This is the lower part of a window-cleaning robot's handle: a post on the robot's top and an arm that reaches out to one side. Users pull the robot off the glass by it.

Datum: the post's axis on the robot's flat top; x points along the arm.

- The top has a central hole of 13.35 mm and five 3.2 mm screw holes on a radius of 12.4 mm, at 0, ±52 and ±128 degrees. ST2.9 screws come from below and reach 6.5 mm above the top.
- A moulding stub, 3.5 mm across, stands on the top at x = -11.
- A cap closes the arm at a height of 32 mm and is hollow up to 37 mm. Its outline is a 140 x 40 mm stadium from x = -20 to 120. Two ST2.2 screws enter it from below at x = 42 and 105.
- A round board, 34 mm across, lies over the post at a height of 28.5 mm. Its flat lead runs down into the robot.
- Fingers need 24 mm under the arm.
- Load: 110 N upward at x = 65.

The 110 N pull acts 65 mm from the post, so the arm is a cantilever and its root decides the shape. The arm's underside is 27 mm up, which leaves only 5 mm below the seam. Six ribs therefore rise through the seam into the cap's hollow. Where the post's sweep ends, 33 mm from the load, the ribs alone see about 25 MPa. They run on into the post.

The post is 37 mm across at the arm and hollow, with room for the lead. Five bosses inside take the screws, each tied to the wall by a web. A spigot 13 mm across enters the central hole and locates the post, and the lead passes through its bore. A 6 mm hole in the post's floor clears the stub.

PC-ABS is tough enough for repeated pulls. It is injection moulded with the post and the arm's underside in the cavity, so the faces that the hand touches have no parting line across them.

The part in build123d (millimetres):

```python
"""Handle. The origin is under the middle of the arm: the post's axis is at x = -50, and the robot's top is at z = 58."""

from math import cos, radians, sin, tan
from build123d import *

WALL = 2
DRAFT, CORE_DRAFT = 1, 0.6
LEAD_IN = 0.3
INSIDE_R = 1
ROOT_R = 0.5
PILOT = 2.3
BOSS = 6
SMALL_CLEAR = 2.4
COVER_TOP = 58
ARM_L, ARM_W, ARM_Z, SEAM_Z, HEIGHT = 140, 40, 85, 90, 97
POST_D, POST_X, POST_BLEND, SPIGOT_D = 37.2, -(ARM_L - ARM_W) / 2, 12, 13
POST_SCREW_R, POST_SCREW_TURNS = 12.4, (0, 52, 128, -128, -52)  # three of them on the arm's side, which lifts
POST_SCREWS = [(POST_X + POST_SCREW_R * cos(radians(a)), POST_SCREW_R * sin(radians(a))) for a in POST_SCREW_TURNS]
CAP_SCREWS, CAP_SEAT, ARM_RIBS = [(-8, 0), (55, 0)], 87.4, (-13.8, -9.8, -5.8, 5.8, 9.8, 13.8)
SPRUE_AT = (POST_X - 11, 0)
SPRUE_ROOM = 6
KEY_D = 34
KEY_Z = 86.5


def oblong(w, l, r=0, at=(0, 0)):
    with BuildSketch(mode=Mode.PRIVATE) as outline:
        with Locations(at):
            RectangleRounded(w, l, r) if r else Rectangle(w, l)
    return outline.sketch


def stadium(length, width, at=(0, 0)):
    with BuildSketch(mode=Mode.PRIVATE) as outline:
        with Locations(at):
            SlotOverall(length, width)
    return outline.sketch


def rounded(corners):
    """A polygon through corners (x, y, radius)."""
    with BuildSketch(mode=Mode.PRIVATE) as outline:
        Polygon(*[c[:2] for c in corners], align=None)
        for x, y, r in corners:
            if r:
                fillet(outline.vertices().sort_by_distance((x, y, 0))[0], r)
    return outline.sketch


def prism(outline, z0, z1, taper=DRAFT, edge=0, mode=Mode.ADD):
    """Extrudes an outline from z0 to z1. It narrows on its way by the taper, and its far edge may be rounded."""
    way = 1 if z1 > z0 else -1
    with BuildPart(mode=Mode.PRIVATE) as feature:
        extrude(Pos(0, 0, z0) * outline, abs(z1 - z0), dir=(0, 0, way))
        if taper:
            draft(feature.faces().filter_by(lambda f: abs(f.normal_at().Z) < 0.5), Plane.XY.offset(z0), way * taper)
        if edge:
            fillet(feature.faces().sort_by(Axis.Z)[-1 if way > 0 else 0].edges(), edge)
    add(feature.part, mode=mode)


def posts(spots, z0, z1, d, taper=CORE_DRAFT, mode=Mode.ADD):
    """Round posts that stand on z0 and are d across at z1."""
    radii = d / 2 + abs(z1 - z0) * tan(radians(taper)), d / 2
    with Locations(*[(x, y, (z0 + z1) / 2) for x, y in spots]):
        Cone(*radii[::1 if z1 > z0 else -1], abs(z1 - z0), mode=mode) if taper else Cylinder(d / 2, abs(z1 - z0), mode=mode)


def bores(spots, z0, z1, d, taper=0):
    """Holes that are d across at their mouth z0, with a lead-in, and end at z1."""
    posts(spots, z0, z1, d - 2 * abs(z1 - z0) * tan(radians(taper)), taper, Mode.SUBTRACT)
    posts(spots, z0, z0 + (1 if z1 > z0 else -1) * (LEAD_IN + 0.1), d - 0.2, 45, Mode.SUBTRACT)


def last_edges(part, z):
    """The edges that the last feature has left at the height z."""
    return part.edges(Select.LAST).filter_by(lambda e: all(abs((e @ t).Z - z) < 1e-4 for t in (0, 0.5, 1)))


def rooted_posts(spots, z0, z1, d, root=ROOT_R):
    """Round posts that rise from a wall at z0 with a rounded root, and are d across at z1."""
    foot = d / 2 + (z1 - z0) * tan(radians(CORE_DRAFT))
    with BuildPart(mode=Mode.PRIVATE) as post:
        revolved([(0, z1, 0), (d / 2, z1, 0), (foot, z0, root), (foot + 2 * root, z0, 0), (foot + 2 * root, z0 - 1, 0), (0, z0 - 1, 0)])
        split(bisect_by=Plane.XY.offset(z0))
    with Locations(*spots):
        add(post.part)


def revolved(profile, mode=Mode.ADD):
    """Revolves a polygon of (radius, z, radius of the corner) about z."""
    revolve(Plane.XZ * rounded(profile), Axis.Z, mode=mode)


def post_body(wall, z0, z1, blend=POST_BLEND):
    """The handle's post, which sweeps out into the arm on its +x side."""
    with BuildPart(mode=Mode.PRIVATE) as post:
        for rise in (0, 0.2, 0.4, 0.56, 0.69, 0.8, 0.89, 0.95, 1):
            d, run = POST_D - 2 * wall - 1.6 * (1 - rise), 0.6 + 0.8 * rise + rise**7 * blend
            with BuildSketch(Plane.XY.offset(z0 + rise * (z1 - z0))):
                with Locations((POST_X + run / 2, 0)):
                    SlotCenterToCenter(run, d)
        loft()
    return post.part


with BuildPart() as ribs:  # they reach into the cap and root in the post
    for y in ARM_RIBS:
        root, tip = POST_X + ((KEY_D / 2 + 1.5) ** 2 - y**2) ** 0.5, ARM_L / 2 - 14
        prism(oblong(tip - root, 1.8, 0, ((root + tip) / 2, y)), ARM_Z - 8, HEIGHT - WALL - 0.3, CORE_DRAFT)
floor = ARM_Z + WALL
with BuildPart() as hollow:
    prism(stadium(ARM_L - 4.4, ARM_W - 4.4), SEAM_Z + 1.2, floor, DRAFT, INSIDE_R)
    add(ribs.part, mode=Mode.SUBTRACT)
    fillet(last_edges(hollow, floor).filter_by(Axis.X).filter_by(lambda e: abs(e.center().Y) < ARM_RIBS[-1] + 1), ROOT_R)
with BuildPart() as well:
    add(post_body(WALL + 0.2, COVER_TOP + WALL, floor, 0.6 * POST_BLEND))
    fillet(well.edges().group_by(Axis.Z)[0], INSIDE_R)
    extrude(well.faces().sort_by(Axis.Z)[-1], INSIDE_R)
    add(ribs.part, mode=Mode.SUBTRACT)
with BuildPart() as handle:
    prism(stadium(ARM_L, ARM_W), SEAM_Z, ARM_Z, DRAFT, 1.1)
    prism(stadium(ARM_L - 2.2, ARM_W - 2.2), SEAM_Z, SEAM_Z + 1.2)
    add(post_body(0, COVER_TOP, ARM_Z))
    add(ribs.part.split(Plane.XY.offset(SEAM_Z)))
    add([hollow.part, well.part], mode=Mode.SUBTRACT)
    posts([(POST_X, 0)], COVER_TOP, COVER_TOP - WALL, SPIGOT_D)
    posts([(POST_X, 0)], COVER_TOP + WALL, COVER_TOP - WALL, SPIGOT_D - 2.6, mode=Mode.SUBTRACT)
    bores([SPRUE_AT], COVER_TOP, COVER_TOP + WALL, SPRUE_ROOM)
    rooted_posts(POST_SCREWS, COVER_TOP + WALL, COVER_TOP + 10, BOSS)
    for turn in POST_SCREW_TURNS:  # webs from the bosses to the wall
        prism(Pos(POST_X, 0) * Rot(0, 0, turn) * oblong(3, 2.4, 0, (POST_SCREW_R + 3.3, 0)), COVER_TOP + WALL, COVER_TOP + 9.5, CORE_DRAFT)
    posts([(POST_X, 0)], SEAM_Z, KEY_Z - 0.4, KEY_D + 0.6, mode=Mode.SUBTRACT)
    bores(POST_SCREWS, COVER_TOP, COVER_TOP + 8.3, PILOT, CORE_DRAFT)
    posts(CAP_SCREWS, ARM_Z + WALL, CAP_SEAT + 1.8, 8)
    bores(CAP_SCREWS, ARM_Z, CAP_SEAT, 4.8)
    bores(CAP_SCREWS, CAP_SEAT, SEAM_Z, SMALL_CLEAR)

result = handle.part
```
